The plate closes a drone's floor and carries equipment on both faces. Coordinates are from the aircraft's centre, nose at +y.

- Floor opening: 164 × 82 mm, with a 5 mm foam gasket round it.
- M3 screws from below: (±68, 0), (±77, 0), (±35.25, ±61.05), (±45.5, ±78.8), (±26, ±70).
- Screw heads of 5.7 mm pass at (±55, ±61.5).
- Pressed standoffs with 4.2 mm barrels: at radius 31, at 30°, 150°, 210° and 330°; and at (±50, 0) and (±50, -50) for the load.
- Camera dampers with 6 mm necks, made for 1.5 mm sheet: (±20, 56), (±20, 108).
- Cables pass at (0, ±70), through 14 mm grommets.
- Two warm electronic units stand on top and need cooling; water must drain.
- The load's four points take 127 N together in a hard landing.
- 150 a year, outdoors.

All connections lie in one plane, so this is a flat 1.5 mm sheet of 6061, laser-cut without a tool of its own. The dampers fix the thickness. Aluminium also spreads the units' heat to the outside air.

The outline is an eight-sided plate, 178 × 202 mm, which covers opening and gasket. A 54 mm wide tongue runs on to y 115 for the front dampers, with 7 mm from hole centre to edge.

Each load point lies within 19 mm of a frame screw. A quarter of 127 N is 32 N; at 18 mm it gives 576 N mm. Over a strip about 30 mm wide, with a section modulus of 11 mm³, that is some 50 MPa.

Slots of 34 × 18 mm leave room round the grommets. The heads at (±55, ±61.5) get 8 mm holes, so those screws turn without loosening the plate. Two 3 mm holes drain it.

CAD program (build123d, mm):

```python
"""Belly plate. It shuts the floor, carries the gimbal, and is the heat sink of the units that stand on it."""

import math
from build123d import *

ARMS = 6
ARM_ANGLES = [360 / ARMS * k for k in range(ARMS)]
M3_CLEAR = 3.4
PLATE_T = 1.5
LEG_Y = 70
DRAIN_D = 3
CORNER_FOOT_R = (70.5, 91)
SIDE_FOOT_R = (68, 77)
BELLY_OUTLINE = [(89, 38), (42, 101)]
BELLY_CORNER = 12
BELLY_WINDOW = (34, 18)
PLATE_DRAINS = [(-30, 36), (30, -36)]
HEAD_ROOM_D, CLINCH_D = 8, 4.2  # a hole round an M3 head; the barrel of a self-clinching standoff
BOARD_HOLE_R = 31
BOARD_HOLE_ANGLES = (30, 150, 210, 330)
PINCH_X = 55
PINCH_Y = -8.5
LEG_FROM = 20
LEG_SCREW_AT = 6
LOAD_X = 50
LOAD_PITCH = 50
LOAD_Y = -25
GIMBAL_Y = 82
DAMPER_NECK = 6
DAMPER_X = 20
DAMPER_Y = 26
DAMPER_RIM = 7
DAMPER_BLEND = 4


def polar(r, angle):
    return r * math.cos(math.radians(angle)), r * math.sin(math.radians(angle))


def four(x, y):
    return [(x, y), (-x, y), (-x, -y), (x, -y)]


BOARD_HOLES = [polar(BOARD_HOLE_R, a) for a in BOARD_HOLE_ANGLES]
GROMMETS = [(0, LEG_Y), (0, -LEG_Y)]
SIDE_ANGLES, CORNER_ANGLES = ARM_ANGLES[::3], [a for a in ARM_ANGLES if a % 180]
FRAME_SCREWS = [polar(r, a) for a in CORNER_ANGLES for r in CORNER_FOOT_R]
FOOT_SCREWS = [polar(r, a) for a in SIDE_ANGLES for r in SIDE_FOOT_R]
CROSS_SCREWS, PINCH_SCREWS = four(LEG_FROM + LEG_SCREW_AT, LEG_Y), four(PINCH_X, LEG_Y + PINCH_Y)
LOAD_POINTS = [(x, LOAD_Y + y) for x, y in four(LOAD_X, LOAD_PITCH / 2)]
DAMPERS = four(DAMPER_X, DAMPER_Y)
GIMBAL_POINTS = [(x, GIMBAL_Y + y) for x, y in DAMPERS]

(side_x, side_y), (end_x, end_y) = BELLY_OUTLINE
with BuildPart() as plate:
    with BuildSketch() as outline:
        Polygon(*[(way * x, way * y) for way in (1, -1) for x, y in ((side_x, side_y), (end_x, end_y), (-end_x, end_y), (-side_x, side_y))], align=None)
        fillet(outline.vertices(), BELLY_CORNER)
        with Locations((0, GIMBAL_Y)):  # the tongue that carries the gimbal
            RectangleRounded(2 * (DAMPER_X + DAMPER_RIM), 2 * (DAMPER_Y + DAMPER_RIM), DAMPER_RIM)
        fillet(outline.vertices().filter_by_position(Axis.Y, end_y - 0.1, end_y + 0.1).sort_by_distance((0, end_y, 0))[:2], DAMPER_BLEND)
        with Locations(*GROMMETS):
            SlotOverall(*BELLY_WINDOW, mode=Mode.SUBTRACT)
        for places, d in ((FRAME_SCREWS + FOOT_SCREWS + CROSS_SCREWS, M3_CLEAR), (PINCH_SCREWS, HEAD_ROOM_D), (BOARD_HOLES + LOAD_POINTS, CLINCH_D),
                          (GIMBAL_POINTS, DAMPER_NECK), (PLATE_DRAINS, DRAIN_D)):
            with Locations(*places):
                Circle(d / 2, mode=Mode.SUBTRACT)
    extrude(amount=PLATE_T)

result = plate.part
```
